The rear rubber blade of a scrubbing robot's squeegee lies against a curved steel wall, and has to be clamped there evenly so that it seals and can be replaced. Design the clamping piece.

- Datum: the curve's centre, at floor level. The blade's outer face has a radius of 477 mm; the blade is 3 mm thick and reaches from the floor to 48 mm, where a beam covers it.
- The wall behind it ends 20 mm above the floor and spans 44.6° each side of the middle.
- Six M4 threads in the wall, 34 mm high, at ±8.45°, ±25.35° and ±42.25°.
- Below the clamp the blade must bend freely to the rear as it drags.
- Hands touch the piece at blade changes. It is always wet with mild alkaline cleaner.
- 200 a year.

The screws sit 141 mm apart along the curve, too far for rubber to stay flat between their heads, so a continuous band has to spread their force. I use 1.5 mm stainless 304: thin enough to roll to the 477 mm radius and to settle onto the rubber, and at home in the wet.

The band is 18 mm high, centred on the screws, from 25 to 43 mm above the floor. It ends 5 mm above the wall's lower edge, which leaves the lowest 25 mm of the blade free to curl rearward. The blade bends over the band's own lower edge, so that edge must not be sharp. It runs the wall's full span, about 744 mm along the curve, so the blade is held out to the wall's ends.

It is laser-cut flat with six 4.5 mm holes, then rolled. Cut edges are broken by 0.3 mm with an abrasive brush, because the blade bends over the lower one and fingers handle them all at every change. The laser also rounds the four corners to 3 mm: square ones would stay pointed even with their edges broken, on a piece that wet hands hold.

The part in CadQuery (millimetres):

```python
"""Rear strap. The origin is at floor level, 45 mm ahead of the curve's centre; +y points to the rear."""

import math
import cadquery as cq

EDGE_BREAK = 0.3  # on long sheet pieces that a hand meets
CLEAR = {3: 3.4, 4: 4.5, 5: 5.5, 6: 6.6, 8: 9}  # ISO 273 medium
RIM_T = 4
RUBBER_T = 3
STRAP_T = 1.5
STRAP_H = 18
STRAP_CORNER = 3  # rounded in the laser cut, since hands hold the band
REAR_ARC = (45, 470)
BEAM_X = 330
BEAM_Z = 48
BEAM_WALL_H = 28
BLADE_SCREW_Z = BEAM_Z - BEAM_WALL_H / 2
BLADE_SCREWS = 6


def polar(radius, angle, centre=(0, 0)):
    return (centre[0] + radius * math.cos(math.radians(angle)), centre[1] + radius * math.sin(math.radians(angle)))


def half_angle(arc, x):
    return math.degrees(math.asin(x / arc[1]))


def blade_screws(arc, radius):
    """Screw places along one side of the beam, facing away from the channel."""
    span = half_angle(arc, BEAM_X - 14)
    angles = [90 - span + 2 * span * k / (BLADE_SCREWS - 1) for k in range(BLADE_SCREWS)]
    return [
        cq.Plane(
            origin=(*polar(radius, a, (0, arc[0])), BLADE_SCREW_Z),
            xDir=(0, 0, 1),
            normal=(*polar(1, a), 0),
        )
        for a in angles
    ]


def beam_band(arc, near, far, x, height):
    """A rolled strip between two offsets from a side of the channel."""
    span = half_angle(arc, x)
    start = cq.Plane(
        origin=(0, arc[0], BLADE_SCREW_Z),
        xDir=(*polar(1, 90 - span), 0),
        normal=(*polar(1, -span), 0),
    )
    return (
        cq.Workplane(start)
        .moveTo(arc[1] + (near + far) / 2, 0)
        .rect(far - near, height)
        .revolve(2 * span, (0, 0, 0), (0, 1, 0))
    )


BLADE_FACE, STRAP_FACE = RIM_T + RUBBER_T, RIM_T + RUBBER_T + STRAP_T

strap = beam_band(REAR_ARC, BLADE_FACE, STRAP_FACE, BEAM_X, STRAP_H)
strap = strap.edges("%LINE and (not |Z)").fillet(STRAP_CORNER)  # the corners' short edges

# the cut outline on both sides of the sheet
strap = strap.faces().sort(lambda face: -face.Area())[:2].edges().chamfer(EDGE_BREAK)

for screw in blade_screws(REAR_ARC, REAR_ARC[1] + STRAP_FACE):
    hole = cq.Workplane(screw).workplane(offset=1).circle(CLEAR[4] / 2).extrude(-STRAP_T - 2)
    strap = strap.cut(hole)

result = strap
```
